- Closes a hand window in the side of a welding arm's forearm tube, where a cable plug is reached.
- The tube is eight-sided, 132 mm across flats, so each face is 54.7 mm wide.
- Datum: x = 0 near the flange at the tube's end. The window runs from about x = 28 to 149, is 33 mm high, and lies in the middle of its face.
- Four M4 threads at x = 10 and 143, in the middle of the two faces next to it.
- A second window, with the same cover turned end for end, follows: its cover begins at x = 176.
- Keeps out spatter; it need not be watertight. The forearm is swung fast, so mass counts.
- Two an arm, 800 a year.

Beside the window the side face has only 11 mm left above and below, so the screws are better placed on the sloping faces. The cover therefore wraps three faces of the tube, with a 45° bend along each long edge.

In 1.5 mm aluminium it weighs about 90 g. The two bends stiffen it, so thin sheet stays straight over its 175 mm, which leaves 1 mm to the next cover. The inside bend radius is 4 mm. Each leg runs 9 mm past the middle of its face, enough to hold a 4.5 mm hole.

Seen from its flange end, the hole pattern is the same above and below, so one piece serves both windows when it is turned round. It is laser cut, folded on the brake and powder coated; no gasket is called for.

CAD program (build123d, mm):

```python
"""Tube cover."""

import math
from typing import NamedTuple
from build123d import *

STOCK = 3  # on cast faces that are machined
DRILL_POINT = 118
METRIC = {3: (0.5, 3.4, 6.5, 5.5, 2.5), 4: (0.7, 4.5, 8, 7, 3), 5: (0.8, 5.5, 10, 8.5, 4), 6: (1, 6.6, 11, 10, 5),
          8: (1.25, 9, 15, 13, 6), 10: (1.5, 11, 18, 16, 8), 12: (1.75, 13.5, 20, 18, 10), 20: (2.5, 22, 33, 30, 17)}


def above(z, x=0, y=0):
    return Plane((x, y, z), (1, 0, 0), (0, 0, 1))


def polar(radius, angle, centre=(0, 0)):
    return centre[0] + radius * math.cos(math.radians(angle)), centre[1] + radius * math.sin(math.radians(angle))


def rounded(*corners):
    """The outline of a polygon whose corners (u, v, radius) are filleted."""
    circles = []
    for k, (u, v, radius) in enumerate(corners):
        here = Vector(u, v)
        back, on = ((Vector(*corners[i % len(corners)][:2]) - here).normalized() for i in (k - 1, k + 1))
        centre = here + (back + on) * (radius / abs(back.cross(on).Z))
        circles.append((centre.X, centre.Y, math.copysign(radius, on.cross(back).Z)))
    return circles


def sketch(outline, plane=Plane.XY):
    """The face inside an outline."""
    if len(outline) == 1:
        u, v, radius = outline[0]
        return plane * Face(Wire.make_circle(radius, above(0, u, v)))
    pairs = list(zip(outline, outline[1:] + outline[:1]))
    normals = [math.degrees(math.atan2(b[1] - a[1], b[0] - a[0]) - math.acos((a[2] - b[2]) / math.dist(a[:2], b[:2]))) for a, b in pairs]
    edges = []
    for k, (a, b) in enumerate(pairs):
        come, go = normals[k - 1], normals[k]
        sweep = (go - come) % 360 if a[2] > 0 else -((come - go) % 360)
        if a[2]:
            edges.append(Edge.make_three_point_arc(*(polar(a[2], come + sweep * f, a) for f in (0, 0.5, 1))))
        edges.append(Edge.make_line(polar(a[2], go, a), polar(b[2], go, b)))
    return plane * Face(Wire(edges))


def half_section(points):
    """A turned piece's section, from (radius, z) points; a third number chamfers that corner."""
    path = []
    for k, (radius, z, *chamfered) in enumerate(points):
        here = Vector(radius, 0, z)
        ways = [(Vector(points[i % len(points)][0], 0, points[i % len(points)][1]) - here).normalized() for i in (k - 1, k + 1)]
        path += [here + way * chamfered[0] for way in ways] if chamfered else [here]
    return Face(Wire.make_polygon(path))


def turned(points, plane=Plane.XY):
    return plane * Solid.revolve(half_section(points), 360, Axis.Z)


class Flat(NamedTuple):
    plane: Plane
    outline: list
    over: float = 2 * STOCK

    def solid(self):
        return Solid.extrude(sketch(self.outline, self.plane), self.plane.z_dir * self.over)


class Bore(NamedTuple):
    plane: Plane
    d: float
    depth: float
    lead: float = 0  # chamfer at the mouth: such a bore is a seat, held to H7
    over: float = 0

    def solid(self):
        r = self.d / 2
        mouth = [(r, -self.lead), (r + self.lead, 0)] if self.lead else []
        top = [(r + self.lead, self.over)] if self.over or not self.lead else []
        return turned([(0, -self.depth), (r, -self.depth), *mouth, *top, (0, self.over)], self.plane)


class Hole(NamedTuple):
    plane: Plane
    d: float  # drill or reamer
    depth: float  # at full diameter
    tap: float = 0
    thread: float = 0  # its depth
    pitch: float = 0
    reamed: bool = False
    sunk: float = 0  # diameter of the counterbore or spot face above the plane
    over: float = 0
    through: bool = False
    chamfer: float = 0  # at the mouth

    def solid(self):
        r, lift = self.d / 2, self.over or 1
        point = 0 if self.through else r / math.tan(math.radians(DRILL_POINT / 2))
        steps = [(0, -self.depth - point), (r, -self.depth)]
        if self.tap:
            steps = steps[:1] + [(self.tap / 2, -self.depth)] if self.through else steps + [(r, -self.thread), (self.tap / 2, -self.thread)]
            r = self.tap / 2
        top = [(r, 0), (self.sunk / 2, 0), (self.sunk / 2, lift)] if self.sunk else [(r, lift)]
        if self.chamfer:
            top = [(r, -self.chamfer), (r + self.chamfer, 0), (r + self.chamfer, lift)]
        return turned([*steps, *top, (0, lift)], self.plane)


def machine(features):
    """Takes the features out of the piece that is being built."""
    for kind in (Flat, Bore, Hole):
        if tools := [f.solid() for f in features if isinstance(f, kind)]:
            add(tools, mode=Mode.SUBTRACT)


class Flange(NamedTuple):
    """A leg that is bent from the straight edge start to end; its own outline is drawn from end to start, and outward."""
    start: tuple
    end: tuple
    angle: float
    outline: list
    holes: list = []


class Sheet(NamedTuple):
    """A sheet-metal piece: it stands on its plane. Holes are (u, v, diameter), windows are outlines."""
    plane: Plane
    thickness: float
    outline: list
    holes: list = []
    windows: list = []
    flanges: list = []
    radius: float = 0
    taps: list = []

    def panel(self, flange=None):
        part = flange or self
        openings = [[(u, v, d / 2)] for u, v, d in part.holes] + ([] if flange else self.windows)
        return Face(sketch(part.outline).outer_wire(), [sketch(o).outer_wire() for o in openings])


def leg(start, end, angle, length, corner=4, holes=()):
    width = math.dist(start, end)
    return Flange(start, end, angle, rounded((0, 0, 0), (width, 0, 0), (width, length, corner), (0, length, corner)), list(holes))


def fold(sheet):
    """Adds a sheet's face, its bends and its legs to the piece that is being built."""
    thick = Vector(0, 0, sheet.thickness)
    extrude(sheet.plane * sheet.panel(), sheet.thickness, dir=sheet.plane.z_dir)
    for flange in sheet.flanges:
        start, end = Vector(*flange.start), Vector(*flange.end)
        hinge = Axis(end + Vector(0, 0, sheet.thickness + sheet.radius if flange.angle > 0 else -sheet.radius), (start - end) * flange.angle)
        bend = Solid.revolve(Face(Wire.make_polygon([start, end, end + thick, start + thick])), abs(flange.angle), hinge)
        wall = Solid.extrude(Plane(end, start - end, (0, 0, 1)) * sheet.panel(flange), thick).rotate(hinge, abs(flange.angle))
        add([sheet.plane * bend, sheet.plane * wall])
    machine(sheet.taps)


TUBE_ACROSS = 132
TUBE_COVER_THICK = 1.5
TUBE_COVER_LENGTH = 175
TUBE_COVER_SCREWS = (10, 143)  # from its outer end


def steps(rounds, first=0, last=0):
    """A shaft's outside along those lengths, with a chamfer at its first or last corner."""
    start, *corners, end = [(d / 2, z) for d, *span in rounds for z in span]
    return [(*start, first) if first else start, *corners, (*end, last) if last else end]


def tube_cover_sheet():
    """It wraps three faces of the tube; x runs from its outer end."""
    radius = 4
    half = TUBE_ACROSS / 2 * math.tan(math.pi / 8) - radius * math.tan(math.pi / 8)
    outline = rounded((0, -half, 0), (TUBE_COVER_LENGTH, -half, 0), (TUBE_COVER_LENGTH, half, 0), (0, half, 0))
    low = leg((0, -half), (TUBE_COVER_LENGTH, -half), -45, half + 9, 3, [(TUBE_COVER_LENGTH - x, half, METRIC[4][1]) for x in TUBE_COVER_SCREWS])
    high = leg((TUBE_COVER_LENGTH, half), (0, half), -45, half + 9, 3, [(x, half, METRIC[4][1]) for x in TUBE_COVER_SCREWS])
    return Sheet(Plane.XY, TUBE_COVER_THICK, outline, [], [], [low, high], radius)


sheet = tube_cover_sheet()

with BuildPart() as piece:
    fold(sheet)

result = piece.part
```
